Please design the front of a stove's ash pan: it closes the opening, stops the pan and gives the hand something to pull.

The pan is a sheet-steel tray 330 mm wide and 128 mm high, and your part is fixed to its front wall. It slides into an opening in a flat pedestal front. Taking heights from the hearth, the opening runs from 98 to 228 mm and is 334 mm wide; the pan's bottom is at 98 mm. When the pan is home, your part must rest against the pedestal front and cover the opening all round, since stray air feeds the fire.

Nothing may stand more than 40 mm in front of the pedestal, where the foot plate ends, or higher than 270 mm, where an air box begins. The full pan weighs 10 kg and is carried with one hand at the front and one at the back. 3,000 a year.

A flat plate larger than the opening is both cover and stop. It is 357 mm wide and reaches from 88 to 243 mm, so it laps the pedestal by 11.5 mm at the sides, 10 mm below and 15 mm above.

The pull is folded from the same sheet: the top edge runs 30 mm forward and turns down 22 mm. That leaves 26 mm behind the lip for fingers, keeps the pull inside the 40 mm limit and needs no separate handle.

I use 2 mm DC01, laser cut, folded twice, spot welded to the tray and painted. Carrying half the pan, 50 N at 30 mm, over a hand's width of 80 mm bends the sheet to 50 x 30 / 53 = 28 MPa. The corners are rounded to 8 mm, as people reach for them without looking.

CAD program (FreeCAD, mm):

```python
"""Pan front."""

import FreeCAD as App
import Part
from FreeCAD import Vector

BASE_T = 2
PAN_FRONT_W, PAN_FRONT_ZS, PULL_OUT, PULL_DOWN = 357, (88, 243), 30, 22

low, high = PAN_FRONT_ZS
bend = 2 * BASE_T  # outer radius; the inner radius is BASE_T


def point(y, z):
    return Vector(-PAN_FRONT_W / 2, y, z)


def line(start, end):
    return Part.LineSegment(point(*start), point(*end)).toShape()


def arc(start, end, centre):
    a, b, c = point(*start), point(*end), point(*centre)
    middle = c + (a + b - c - c).normalize() * (a - c).Length
    return Part.Arc(a, middle, b).toShape()


front_centre = (-bend, high - bend)
lip_centre = (-PULL_OUT + bend, high - bend)

profile = Part.Wire([
    line((0, low), (0, high - bend)),
    arc((0, high - bend), (-bend, high), front_centre),
    line((-bend, high), (-PULL_OUT + bend, high)),
    arc((-PULL_OUT + bend, high), (-PULL_OUT, high - bend), lip_centre),
    line((-PULL_OUT, high - bend), (-PULL_OUT, high - PULL_DOWN)),
    line((-PULL_OUT, high - PULL_DOWN), (-PULL_OUT + BASE_T, high - PULL_DOWN)),
    line((-PULL_OUT + BASE_T, high - PULL_DOWN), (-PULL_OUT + BASE_T, high - bend)),
    arc((-PULL_OUT + BASE_T, high - bend), (-PULL_OUT + bend, high - BASE_T), lip_centre),
    line((-PULL_OUT + bend, high - BASE_T), (-bend, high - BASE_T)),
    arc((-bend, high - BASE_T), (-BASE_T, high - bend), front_centre),
    line((-BASE_T, high - bend), (-BASE_T, low)),
    line((-BASE_T, low), (0, low)),
])
front = Part.Face(profile).extrude(Vector(PAN_FRONT_W, 0, 0))

# The edges that run through the thickness of the sheet
corners = [e for e in front.Edges if abs(e.Length - BASE_T) < 0.01]
front = front.makeFillet(8, corners)

result = front
Part.show(result)
```
